The magnets of an outrunner motor need a ring round them that holds them and closes their magnetic circuit.

Heights count down from the underside of the rotor cap's flange. The aluminium cap has a skirt 67.06 mm across, 63.6 inside and 4 mm long, and its flange is 70 mm across. Below the skirt come 28 magnets in a circle 66.9 mm across, from 4 to 19 mm down, with a spacing cage to 20. They weigh 37 g, are about 6 mm wide and give roughly 0.8 T. The fixed base plate lies 23.8 mm down. Leave at least 3 mm above it, because cooling air enters there.

The ring has to stay tight and true on the cap at 6,800 rpm, from -10 °C up to a hot motor. It is exposed to rain. Quantity: 900 a year.

The ring must carry flux, which rules out aluminium, so it is mild steel turned from tube. Bore and end face are cut in one chucking, which keeps the magnets true to the cap. Paint protects the outside, and the fitting faces stay bare.

The bore is 67 mm. It leaves 0.05 mm all round for the magnets' glue and is 0.06 mm tight on the skirt. Aluminium shrinks more than steel in the cold, but about 0.04 mm of grip remains at -10 °C. Retaining compound backs it up.

The wall is 1.5 mm. Half a magnet's flux passes through it, so it sees 3 × 0.8 / 1.5 = 1.6 T, about as much as mild steel carries well. The outside is then 70 mm, flush with the cap. Spin adds under 10 MPa.

At 20 mm long, the ring covers magnets and cage and leaves 3.8 mm for the air. Small chamfers at the top help it onto the skirt.

The part in build123d (millimetres):

```python
"""Rotor ring. z counts up from the motor's foot; the underside of the cap's flange is at CAP_Z."""

import math
from build123d import *

MOTOR_D = 70
RING_BORE = 67
RING_Z = 7
CAP_Z = 27


def broken(points):
    """The corners of a turned outline; a third number breaks that corner by a chamfer."""
    out = []
    for k, p in enumerate(points):
        if len(p) == 2:
            out.append(p)
            continue
        for q in (points[k - 1], points[(k + 1) % len(points)]):
            share = p[2] / math.dist(p[:2], q[:2])
            out.append((p[0] + (q[0] - p[0]) * share, p[1] + (q[1] - p[1]) * share))
    return out


def half_section(points, plane=Plane.XZ):
    with BuildSketch(plane) as sketch:
        with BuildLine():
            Polyline(*broken(points), close=True)
        make_face()
    return sketch.sketch


RING_SECTION = [(MOTOR_D / 2, RING_Z), (MOTOR_D / 2, CAP_Z, 0.3), (RING_BORE / 2, CAP_Z, 0.3), (RING_BORE / 2, RING_Z)]

with BuildPart() as ring:
    revolve(half_section(RING_SECTION), axis=Axis.Z)

result = ring.part
```
